Each blade disc of a robotic mower is driven straight from a motor shaft. The hub joins the two.

Datum: the disc's upper face, z up along the shaft.

- Shaft: 8 mm, with a flat 3 mm from its centre. It has a shoulder at z = 12 and ends at z = -1.6, with an M4 thread in its end. A screw with a 12 mm washer clamps the hub from below.
- Disc: plastic, 3 mm thick, flat out to 24 mm radius. It has a 16 mm centre hole and three 4.5 mm holes at 13 mm radius. M4 x 8 screws come up through them.
- 3,000 rpm, 0.7 N m at most, with sudden stops on roots.
- The disc is replaced now and then, so the threads must last.
- Wet grass.
- 120,000 a year.

Threads that are used again and a flat that takes shocks rule out plastic. At 120,000 a year a small aluminium die casting fits, with only the bore and the threads machined.

A flange of 18 mm radius and 6 mm thickness backs the disc. The M4 x 8 screws pass 3 mm of disc and hold 5 mm of thread. Below it a 15.8 mm spigot, 2 mm deep, centres the disc in its 16 mm hole. Above it a slim boss reaches the shaft's shoulder at 12 mm.

The hub's lower end lies at -2 mm, 0.4 mm beyond the shaft's tip, so the washer clamps the hub and not the shaft.

The bore is drilled and broached to 8.04 mm with its flat. At 0.7 N m about 400 N bears on half the flat, some 36 mm², or 11 MPa on average, so the flat won't be beaten out soon.

The model, in CadQuery:

```python
"""Disc hub. Own origin: on the disc."""

import math
import cadquery as cq

HUB_SCREW_R = 13
HUB_HIGH, HUB_FLANGE, HUB_BORE = 12, 6, (8.04, 3.02)


def flatted(d, flat, z0, z1):
    """A shaft or bore with one flat."""
    y = math.sqrt((d / 2) ** 2 - flat**2)
    return (
        cq.Workplane("XY", origin=(0, 0, z0))
        .moveTo(flat, -y)
        .lineTo(flat, y)
        .threePointArc((-d / 2, 0), (flat, -y))
        .close()
        .extrude(z1 - z0)
    )


hub = (  # tapped M4
    cq.Workplane("XZ")
    .polyline([(0, -2), (7.4, -2), (7.8, -1.5), (7.9, 0), (18, 0), (17.8, HUB_FLANGE - 0.5), (17.3, HUB_FLANGE), (8.4, HUB_FLANGE), (7.4, HUB_FLANGE + 1), (7.2, HUB_HIGH - 0.5),
               (6.7, HUB_HIGH), (0, HUB_HIGH)])
    .close()
    .revolve(360, (0, 0, 0), (0, 1, 0))
    .cut(flatted(*HUB_BORE, -3, HUB_HIGH + 1))
    .copyWorkplane(cq.Workplane("XY", origin=(0, 0, HUB_FLANGE)))
    .polarArray(HUB_SCREW_R, 60, 360, 3)
    .hole(4)
)

result = hub
```
